- Guides a palletizer's cable bundle past the elbow motor, so that it hangs in a free loop while the outer arm swings 135° each way.
- Datum: the elbow's axis at the inner arm's flat top. y points back toward the column, 18° off the arm's centreline; z is up.
- Cables rise from the arm at x 52, y 200, through a grommet 58 mm across. They need holding about 40 mm up, in a 30 mm clip.
- They need holding again near x 73, y −47, z 220, in a 25 mm clip, heading forward round the motor and 30° downward.
- Both clips take an M6 screw. The bundle's middle lies 18 mm off the seat and 25 mm from the screw in the 30 mm clip, 15.5 mm and 23 mm in the 25 mm one.
- Motor: a body of up to 83 mm radius to z 159, then 61 mm to z 186 and 48 mm above. Its plugs reach x 69.
- The elbow's housing fills a radius of 115 mm at the foot.
- Load: the cables' pull and an occasional knock.
- 60 a year.

Two holding points, one low behind the motor and one high beside it, ask for an upright with an arm. One 6 mm S235 sheet gives both: laser cut, then bent at foot and tip.

The sheet stands upright at x 70 to 76, just outside the plugs. Behind the motor it rises from y 128 to 185. The arm reaches forward only from z 190 up, over the motor's wide body, where 48 mm of radius leaves 22 mm free, and 17 mm at the bent tip. It is 35 mm deep and ends at z 225.

The last 36 mm is bent by 30°, so the upper clip points along the way that the bundle takes round the motor. The clip itself is turned to give the dip.

The foot is 37 mm wide, starts 128 mm behind the axis, clear of the housing, and has two 6.6 mm holes for M6 screws into the arm. At 6 mm the sheet holds the clips' M6 threads without nuts. It is tumbled, so no edge cuts a cable, and blackened.

The part in build123d (millimetres):

```python
"""Cable mast. Drawn about the elbow's axis, on the inner arm's top."""

import math
from build123d import *

CLEAR = {4: 4.5, 5: 5.5, 6: 6.6, 8: 9, 10: 11, 12: 13.5, 16: 17.5}


def ring_of(count, circle, start=0.0):
    """Points on a bolt circle."""
    return [(circle / 2 * math.cos(a), circle / 2 * math.sin(a)) for a in (math.radians(start + 360 * k / count) for k in range(count))]


MAST_X = 70
MAST_T = 6
MAST_R = 6
MAST_FOOT = 52
MAST_SCREWS = [(24, 143), (46, 143)]
MAST_OUTLINE = [(165, 12), (165, 18), (185, 28), (185, 55), (110, 225), (-8, 225), (-8, 190), (98, 190), (128, 160), (128, 12)]  # between its two bends
MAST_BEND = 30
MAST_TIP = 36
MAST_LOW_SCREW = (175, 40)
MAST_TIP_SCREW = (18, 200)


def on_top(points, z):
    return Locations(*[(x, y, z) for x, y in points])


def facing(origin, normal):
    return Plane(origin, z_dir=normal).location


def slanted(angle, along, across, z=0):
    """The point so far along a line that leaves the origin at this angle, and so far to its left."""
    return tuple((Rot(0, 0, angle) * Pos(along, across, z)).position)


(MAST_BACK, MAST_KNEE_Z), (MAST_FRONT, _) = MAST_OUTLINE[0], MAST_OUTLINE[-1]
(MAST_BEND_Y, MAST_TOP), (_, MAST_UNDER) = MAST_OUTLINE[5:7]
MAST_HEAD = Pos(MAST_X - MAST_R, MAST_BEND_Y) * Rot(0, 0, -MAST_BEND)  # about the middle of the upper bend
MAST_CLIP_SCREWS = [((MAST_X, *MAST_LOW_SCREW), (-1, 0, 0)), (tuple((MAST_HEAD * Pos(MAST_R + MAST_T, -MAST_TIP_SCREW[0], MAST_TIP_SCREW[1])).position), slanted(-MAST_BEND, 1, 0))]

heel, wide, deep = MAST_X - MAST_R, MAST_BACK - MAST_FRONT, MAST_TOP - MAST_UNDER
with BuildPart() as part:
    with BuildSketch(Plane.YZ.offset(MAST_X)):
        Polygon(*MAST_OUTLINE, align=None)
    extrude(amount=MAST_T)
    with BuildSketch(Plane.XZ.offset(-MAST_BACK)):  # the foot
        with Locations((heel, MAST_KNEE_Z)):
            Circle(MAST_R + MAST_T)
            Circle(MAST_R, mode=Mode.SUBTRACT)
            Rectangle(MAST_FOOT, MAST_FOOT, align=(Align.MIN, Align.MAX), mode=Mode.INTERSECT)
        with Locations((heel, 0)):
            Rectangle(MAST_FOOT, MAST_T, align=(Align.MAX, Align.MIN))
    extrude(amount=wide)
    with BuildSketch(Plane(MAST_HEAD).offset(MAST_UNDER)):  # the tip
        Circle(MAST_R + MAST_T)
        Circle(MAST_R, mode=Mode.SUBTRACT)
        Polygon((0, 0), (MAST_TIP, 0), ring_of(1, 2 * MAST_TIP, MAST_BEND)[0], align=None, mode=Mode.INTERSECT)
        with Locations((MAST_R, 0)):
            Rectangle(MAST_T, MAST_TIP, align=(Align.MIN, Align.MAX))
    extrude(amount=deep)
    with on_top(MAST_SCREWS, MAST_T):
        Hole(CLEAR[6] / 2, MAST_T)
    with Locations(*[facing(*p) for p in MAST_CLIP_SCREWS]):
        Hole(6 / 2, MAST_T + 1)

result = part.part
```
